This is the outward half of a shuffling toy's left foot, which must roll forward but not back. Origin: ankle axis and seam; positions are (rearward, up), and the floor is at −23.

- Two rollers, 13 mm in diameter and 16 mm wide, centred on the seam, run free at (−30, −16.5) and (20, −16.5). Their 2 mm axles are 24 mm long and must be able to shift 1.2 mm forward.
- Each roller has ten ratchet teeth, 5.6 mm in radius with 4.5 mm roots, on its outer 3 mm. After the shift it must lock, holding 5 N.
- Two 3 mm ankle pins at (0, 0) and (−11, 0) reach 4.5 mm outward of the seam. The leg's plates on them begin 5.7 mm inward of it.
- Screws, 2.3 × 8, come from the inner half at (−44, −15.5) and (34, −15.5).
- Grey, unpainted. 100,000 a year.

One moulding can carry the axles' outer ends, lock the rollers and seat the ankle pins, so the foot needs no inner frame. Grey ABS gives the colour without paint.

The axle ends lie in slots 2.3 mm wide and 1.2 mm longer than they are wide. Pushing the foot back makes each roller lag to the front of its slot. There a fixed tooth waits with its tip 5.95 mm ahead of the free position. After the shift it is 4.75 mm from the axle, so it enters the ratchet by 0.85 mm; running free, it clears by 0.35 mm. No spring or pawl is needed.

The bearing blocks stand 0.3 mm outside the rollers, and windows in the sole let the tyres through. The sole itself rides 1 mm off the floor.

The ankle pins sit in two bosses that cross the seam and stop 0.2 mm from the leg's plates, so they also locate the leg sideways. Spigots on the screw bosses align the halves.

The part in FreeCAD (millimetres):

```python
"""Left foot outer.

X points rearward, Y up from the floor and Z outward from the seam; the ankle axis is at (7, 23).
"""

import math
import FreeCAD as App
import Part
from FreeCAD import Vector

WALL = 1.6
DRAFT = math.tan(math.radians(0.8))  # bosses, ribs and bores
LEAN = math.tan(math.radians(2))  # faces that show
PILOT_D = 1.8
BOSS_D = 4.6
SPIGOT = 1.2  # a screw's boss enters the other half so far
SUNK = 0.5  # depth of sunk panels


def polar(radius, angle, about=(0, 0)):
    return about[0] + radius * math.cos(math.radians(angle)), about[1] + radius * math.sin(math.radians(angle))


def bearing(a, b):
    return math.degrees(math.atan2(b[1] - a[1], b[0] - a[0]))


def rectangle(x0, x1, y0, y1, r=0):
    return [(x, y, r) for x, y in ((min(x0, x1), min(y0, y1)), (max(x0, x1), min(y0, y1)), (max(x0, x1), max(y0, y1)), (min(x0, x1), max(y0, y1)))]


def panel(lo, hi, height, lo_bevel=(0, 0), hi_bevel=None):
    """A facet row's line: a drafted box whose two upper corners are cut back by (across, down)."""
    (a, b), (c, d) = lo_bevel, hi_bevel or lo_bevel
    lean = 1.3 * LEAN * (height + 1)
    return [(lo, 0), *([(lo + lean, height - b)] if b else []), (lo + lean + a, height), (hi - lean - c, height), *([(hi - lean, height - d)] if d else []), (hi, 0)]


LEG = 112
HIP, LINK_HIP = (7, 135), (-4, 135)
ANKLE, LINK_ANKLE = (HIP[0], HIP[1] - LEG), (LINK_HIP[0], LINK_HIP[1] - LEG)
FOOT_X = 33
LEVER_X, LEVER_T = 25.8, 3  # middle and thickness of the leg's lever and link
SOLE = 1
FOOT_SCREWS = [(-37, 7.5), (41, 7.5)]
ROLLERS = (-23, 27)  # X of each roller while it runs free
ROLLER_D, ROLLER_SHIFT, AXLE_D, AXLE_L = 13, 1.2, 2, 24
ANKLE_PIN_D, ANKLE_PIN_L, ANKLE_PIN_X = 3, 16, 21.5
FOOT_BODY = [(-3, panel(-30, 44, 16.5, (3, 3))), (13.8, panel(-30, 41.2, 15.6, (3, 3))), (15, panel(-30, 41, 15.5, (3, 3))), (19, panel(-27, 24, 13.5, (3, 3)))]
TOE = [(-3, panel(-48.5, -28, 11.6)), (2.3, panel(-49.2, -28, 11.6)), (14, panel(-43.7, -28, 10.6))]
TOE_SIDE = [(-3, panel(-47.5, -14, 20.5, (12, 8), (0, 0))), (11.5, panel(-45, -14, 19.3, (12, 7.5), (0, 0))), (12.7, panel(-43.3, -14, 18.2, (12, 7.3), (0, 0)))]
FOOT_BLOCK = [(-3, panel(-31, 6, 23.5, (3, 3.5), (0, 0))), (15.3, panel(-27, -10, 20.3, (3, 3.5), (0, 0))), (17.3, panel(-25, -12, 18, (2.5, 3), (0, 0)))]
FOOT_WINDOW = [(-22, 4.5, 0.5), (-6, 4.5, 0.5), (-13, 13, 0.5), (-21, 13, 0.5)]
HEEL = [(-3, panel(30, 49.5, 21, (4, 3))), (13.5, panel(33, 45.5, 19, (3, 3)))]
HEEL_SPUR = ([(33, 9), (48, 9), (46.5, 16.3, 1.6), (33, 16.3)], 6.5)
TOE_PLATE = [(-46, 3), (-49.5, 3), (-44.8, 13), (-41.3, 13)]
INSTEPS = [([(-42.5, -3), (-20, -3), (-20, 21.3), (-41.5, 21.3, 7.5)], 8), ([(-37.5, -4), (-18, -4), (-18, 19.8), (-36.5, 19.8, 6.5)], 14.3)]
ANKLE_FRONT = ([(-29.5, 14), (-21.5, 14), (-22.5, 25, 0.5), (-27.5, 25, 1)], 6.5)
ANKLE_TOWER = ([(-11.5, 12), (16, 12), (13.5, 27.5, 3), (-10, 27.5, 3)], 14.3)
ROLLER_W = 16
RATCHET_R = 5.6
RATCHET_W = 3


def outline(corners, inset=0.0):
    """A closed polygon through corners (x, y) or (x, y, radius), moved inward by inset."""
    if sum(a[0] * b[1] - b[0] * a[1] for a, b in zip(corners, [*corners[1:], corners[0]])) < 0:
        corners = corners[::-1]
    spots, turns = [Vector(c[0], c[1], 0) for c in corners], []
    for k, c in enumerate(corners):
        a, b = (spots[k] - spots[k - 1]).normalize(), (spots[(k + 1) % len(spots)] - spots[k]).normalize()
        bend = math.atan2(a.cross(b).z, a.dot(b))
        tip = spots[k] + Vector(-a.y - b.y, a.x + b.x, 0) * (inset / (1 + a.dot(b)))
        if len(c) > 2 and c[2]:
            r = max(c[2] - math.copysign(1, bend) * inset, 0.15)
            back = r * math.tan(abs(bend) / 2)
            turns.append((tip - a * back, tip + (b - a).normalize() * (r * (1 / math.cos(bend / 2) - 1)), tip + b * back))
        else:
            turns.append((tip,))
    edges = []
    for here, there in zip(turns, [*turns[1:], turns[0]]):
        if len(here) > 1:
            edges.append(Part.Arc(*here).toShape())
        edges.append(Part.LineSegment(here[-1], there[0]).toShape())
    return Part.Wire(edges)


def wrap(circles, inset=0.0):
    """The outline of a band laid anticlockwise round circles (x, y, radius)."""
    circles = [(x, y, r - inset) for x, y, r in circles]
    ways = [bearing(a, b) - math.degrees(math.acos((a[2] - b[2]) / math.dist(a[:2], b[:2]))) for a, b in zip(circles, [*circles[1:], circles[0]])]
    edges = []
    for k, (c, d) in enumerate(zip(circles, [*circles[1:], circles[0]])):
        sweep = (ways[k] - ways[k - 1]) % 360
        edges.append(Part.Arc(*[Vector(*polar(c[2], ways[k - 1] + sweep * t, c), 0) for t in (0, 0.5, 1)]).toShape())
        edges.append(Part.LineSegment(Vector(*polar(c[2], ways[k], c), 0), Vector(*polar(d[2], ways[k], d), 0)).toShape())
    return Part.Wire(edges)


def slab(corners, z0, z1, inset=0.0, draft=DRAFT, edge=0.0, form=outline):
    """An outline extruded from z0 up to z1. It narrows on the way by draft; edge rounds its far rim."""
    wires = [form(corners, inset + draft * (z - z0)).translated(Vector(0, 0, z)) for z in (z0, z1)]
    solid = Part.makeLoft(wires, True, True)
    if edge:
        rim = max(solid.Faces, key=lambda f: f.CenterOfMass.z)
        solid = solid.makeFillet(edge, rim.Edges)
    return solid


def peg(at, d, z0, z1, draft=DRAFT):
    """A round boss or hole that is d across at z0 and narrows toward z1; a negative draft widens it."""
    h = abs(z1 - z0)
    return Part.makeCone(d / 2, d / 2 - draft * h, h, Vector(at[0], at[1], z0), Vector(0, 0, math.copysign(1, z1 - z0)))


def turned(profile, at=(0, 0)):
    """A profile (r, z) revolved about Z."""
    points = [Vector(r, 0, z) for r, z in profile]
    face = Part.Face(Part.makePolygon([*points, points[0]]))
    return face.revolve(Vector(0, 0, 0), Vector(0, 0, 1), 360).translated(Vector(at[0], at[1], 0))


def above(solid, z=0.0):
    return solid.common(Part.makeBox(600, 600, 200, Vector(-300, -300, z))).Solids[0]


def hollowed(rows, wall, columns):
    """Rows (level, sizes ...) moved a wall inward; columns says which way each size goes."""
    def cut(level):
        a, b = next((a, b) for a, b in zip(rows, rows[1:]) if level <= b[0])
        return [u + (v - u) * (level - a[0]) / (b[0] - a[0]) for u, v in zip(a, b)]

    first, last = rows[0][0] + wall, rows[-1][0] - wall
    rows = [cut(first), *(r for r in rows[1:-1] if first + 0.5 < r[0] < last - 0.5), cut(last)] if wall > 0 else rows
    out = []
    for k, row in enumerate(rows):
        a, b = rows[max(k - 1, 0)], rows[min(k + 1, len(rows) - 1)]
        out.append([v + columns.get(i, 0) * wall * math.hypot(1, (b[i] - a[i]) / (b[0] - a[0])) for i, v in enumerate(row)])
    return out


def lofted(sections, levels, wall):
    """Joins sections, each a chain of Bezier curves (across, height), and trims the body at the seam. Both ends lean in."""
    wires = []
    for curves, level in zip(sections, levels):
        t = (level - levels[0]) / (levels[-1] - levels[0])
        rake = LEAN if t < 0.3 else -LEAN if t > 0.7 else 0
        edges = []
        for curve in [*curves, (curves[-1][-1], curves[0][0])]:
            poles = [Vector(u, level + rake * h, h) for u, h in curve]
            if len(poles) == 2:
                edges.append(Part.LineSegment(*poles).toShape())
            else:
                bezier = Part.BezierCurve()
                bezier.setPoles(poles)
                edges.append(bezier.toShape())
        wires.append(Part.Wire(edges))
    return above(Part.makeLoft(wires, True, True), -0.4 if wall > 0 else 0)


def facet(rows, wall=0.0, blend=0.6):
    """A half body of flat or gently curved panels through rows (level, [(across, height), ...]), with its creases blended."""
    boxes = [(level, line[0][0], line[-1][0], max(h for _, h in line)) for level, line in rows]
    lines = [[c for p in line for c in p] for _, line in rows]
    inner = hollowed(boxes, wall, {1: 1, 2: -1, 3: -1})
    shapes = hollowed([(b[0], *line) for b, line in zip(boxes, lines)], wall, {})
    sections = []
    for (_, lo, hi, high), (_, *shape) in zip(inner, shapes):
        across, up = shape[::2], shape[1::2]
        line = [Vector(lo + (u - across[0]) * (hi - lo) / (across[-1] - across[0]), h * high / max(up) if h else -1, 0) for u, h in zip(across, up)]
        curves, start = [], line[0]
        for a, b, c in zip(line, line[1:], line[2:]):
            p, q = [b + (n - b) * min(blend / (n - b).Length, 0.45) for n in (a, c)]
            curves, start = [*curves, (start, p), (p, b, q)], q
        sections.append([[(v.x, v.y) for v in curve] for curve in [*curves, (start, line[-1])]])
    return lofted(sections, [r[0] for r in inner], wall)


def recess(corners, floor, z0=2.0):
    """What is cut from a skin for a sunk panel: all within the outline that lies outside the body floor."""
    return slab(corners, z0, 50, draft=-DRAFT).cut(floor)


def bosses(places, d):
    """What stands in a room for screws: columns that widen toward the wall."""
    return [peg(p, d, -2, 50, -DRAFT) for p in places]


def spigots(places):
    r = BOSS_D / 2
    return [turned([(0, -SPIGOT), (r - 0.3, -SPIGOT), (r, 0.3 - SPIGOT), (r, 0.2), (0, 0.2)], p) for p in places]


def pilot(at, z0, z1):
    """A hole for a tapping screw, with its lead-in at z0."""
    way, r = math.copysign(1, z1 - z0), PILOT_D / 2
    return turned([(0, z0 - way * 0.3), (r + 0.3, z0 - way * 0.3), (r + 0.3, z0), (r, z0 + way * 0.3), (r - 0.009 * abs(z1 - z0), z1), (0, z1)], at)


def foot_bodies(wall=0.0):
    base = -0.4 if wall else 0
    rounded = [slab(corners, base, h - wall, wall, LEAN, 0 if wall else 0.8) for corners, h in (*INSTEPS, ANKLE_FRONT, ANKLE_TOWER, HEEL_SPUR)]
    return [*(facet(rows, wall) for rows in (FOOT_BODY, TOE, TOE_SIDE, FOOT_BLOCK, HEEL)), *rounded]


def under_sole(z):
    return slab(rectangle(-60, 60, -10, z), -1, 30, draft=-DRAFT)


def axle_slots(r):
    return [[(y - ROLLER_SHIFT, ROLLER_D / 2, r), (y, ROLLER_D / 2, r)] for y in ROLLERS]


def fused(shape, others):
    return shape.multiFuse(others).removeSplitter()


def foot_skin():
    first, *others = foot_bodies()
    skin = fused(first, [*others, slab(TOE_PLATE, 0, 9, draft=LEAN)])
    skin = skin.cut(under_sole(SOLE))
    skin = skin.cut(recess(FOOT_WINDOW, facet(FOOT_BLOCK, SUNK), 18))
    skin = fused(skin, spigots(FOOT_SCREWS))
    return fused(skin, [peg(p, 5.8, 0.2, LEVER_X + LEVER_T / 2 + 0.2 - FOOT_X) for p in (ANKLE, LINK_ANKLE)])


def foot_room():
    axis = ROLLER_D / 2
    first, *others = foot_bodies(WALL)
    room = fused(first, others)
    room = room.cut(under_sole(SOLE + WALL))
    room = fused(room, [slab(rectangle(y - ROLLER_SHIFT - 6.6, y + 6.6, -1, 6), -0.4, ROLLER_W / 2 + 0.9) for y in ROLLERS])  # the rollers' windows
    room = room.cut([slab(rectangle(y - ROLLER_SHIFT - 2.4, y + 2.4, 1.8, axis + 2.4, 1.5), ROLLER_W / 2 + 0.3, 30, draft=-DRAFT) for y in ROLLERS])
    room = fused(room, [slab(slot, ROLLER_W / 2 - 0.5, AXLE_L / 2 + 0.3, form=wrap) for slot in axle_slots(AXLE_D / 2 + 0.15)])
    room = fused(room, [slab(axle_slots(0.8)[0], AXLE_L / 2, 20, draft=0.01, form=wrap)])  # cores out the front bearing block
    for y in ROLLERS:  # the fixed tooth that a roller locks on when its foot is pushed back
        tip = y - RATCHET_R - 0.35
        room = room.cut(slab([(tip, axis - 0.4), (tip, axis + 0.4), (tip - 2.6, axis + 1), (tip - 2.6, 1.9), (tip - 1.2, 1.9), (tip - 1.2, axis - 0.5)], ROLLER_W / 2 - RATCHET_W + 0.3, 25, draft=-0.01))
    room = room.cut(bosses(FOOT_SCREWS, BOSS_D + 0.2))
    room = fused(room, [pilot(p, -SPIGOT, 12) for p in FOOT_SCREWS])
    room = room.cut(bosses((ANKLE, LINK_ANKLE), 6))
    room = fused(room, [peg(p, ANKLE_PIN_D + 0.25, LEVER_X + LEVER_T / 2 - FOOT_X - 0.2, ANKLE_PIN_X + ANKLE_PIN_L + 0.2 - FOOT_X, 0.01) for p in (ANKLE, LINK_ANKLE)])
    return fused(room, [slab(rectangle(y - 0.6, y + 0.6, z - 1.1, z + 1.1), 4, 12.5, draft=0.01) for y, z in (ANKLE, LINK_ANKLE)])


skin = foot_skin()
room = foot_room()

result = skin.cut(room).removeSplitter()
Part.show(result)
```
